In our glass lathe, three fingers stand out from each chuck and grip the tube lengthwise. You are designing the finger.

It fixes into a chuck jaw that has an M8 thread, 14 mm deep, in its flat front face. Call that face zero. Two soft glass-fibre sleeves push over the finger, end to end, from 8 to 76 mm. Each is 34 mm long, with a 10 mm bore and 16 mm outside. Only the sleeves may touch the glass.

At worst, a single finger carries 144 N sideways at 59 mm. The free end sits near hot glass and a gas flame. Users move the fingers between two rows of threads when they change tube size, so they must come out with an ordinary tool. The yearly number is 120.

A 10 mm bar fits the sleeves and reaches exactly to their end at 76 mm. Its thread is 11 mm long, including a 3 mm relief, so the shoulder seats on the jaw before the thread reaches the bottom of its 14 mm.

The relief is the weakest place at 6 mm. The side load gives 144 N × 59 mm = 8.5 N m, which would be 400 MPa if the relief bore it alone. So the finger is screwed up tight, and its 10 mm shoulder carries the bending as long as it stays seated. Stainless 304 does not rust or scale near the flame as plain steel would.

For removal, two flats 8 mm apart are milled over the last 7 mm. They lie under the outer sleeve, so no edge can meet the glass. The user slides both sleeves back to reach them.

The finger is turned from bright bar, whose surface needs no further work.

The part in FreeCAD (millimetres):

```python
"""Jaw finger."""

import FreeCAD as App
import Part
from FreeCAD import Vector

FINGER_D = 10
FINGER_THREAD = 11
FINGER_NECK = 8
PAD_L = 34
FINGER_FLATS, FINGER_FLATS_L = 8, 7  # for a spanner, under the outer pad
EDGE = 0.5


def half_section(points):
    """The (radius, z) outline of a round piece, to revolve."""
    corners = [Vector(r, 0, z) for r, z in points]
    return Part.Face(Part.makePolygon(corners + corners[:1]))


def stepped(steps, start=0, edge=EDGE):
    """(radius, z) along steps of (diameter, length), with both ends chamfered; a bore takes a negative edge."""
    points, z = [], start
    for d, length in steps:
        points += [(d / 2, z), (d / 2, z + length)]
        z += length
    (r0, z0), (r1, z1) = points[0], points[-1]
    return [(r0 - edge, z0), (r0, z0 + abs(edge)), *points[1:-1], (r1, z1 - abs(edge)), (r1 - edge, z1)]


def contour(outside):
    """The half section between an outside and the axis."""
    return half_section([*outside, (0, outside[-1][1]), (0, outside[0][1])])


def block(x0, x1, y0, y1, z0, z1):
    return Part.makeBox(x1 - x0, y1 - y0, z1 - z0, Vector(x0, y0, z0))


RELIEF = {8: (6, 3), 10: (7.7, 3)}  # thread relief: diameter, length
FINGER_L = FINGER_NECK + 2 * PAD_L
FINGER_OUTSIDE = stepped([(8, FINGER_THREAD - RELIEF[8][1]), RELIEF[8], (FINGER_D, FINGER_L)], -FINGER_THREAD, 0.8)

finger = contour(FINGER_OUTSIDE).revolve(Vector(0, 0, 0), Vector(0, 0, 1), 360)
for side in (-1, 1):
    x0, x1 = sorted((side * FINGER_FLATS / 2, side * FINGER_D))
    finger = finger.cut(block(x0, x1, -FINGER_D, FINGER_D, FINGER_L - FINGER_FLATS_L, FINGER_L))

result = finger
Part.show(result)
```
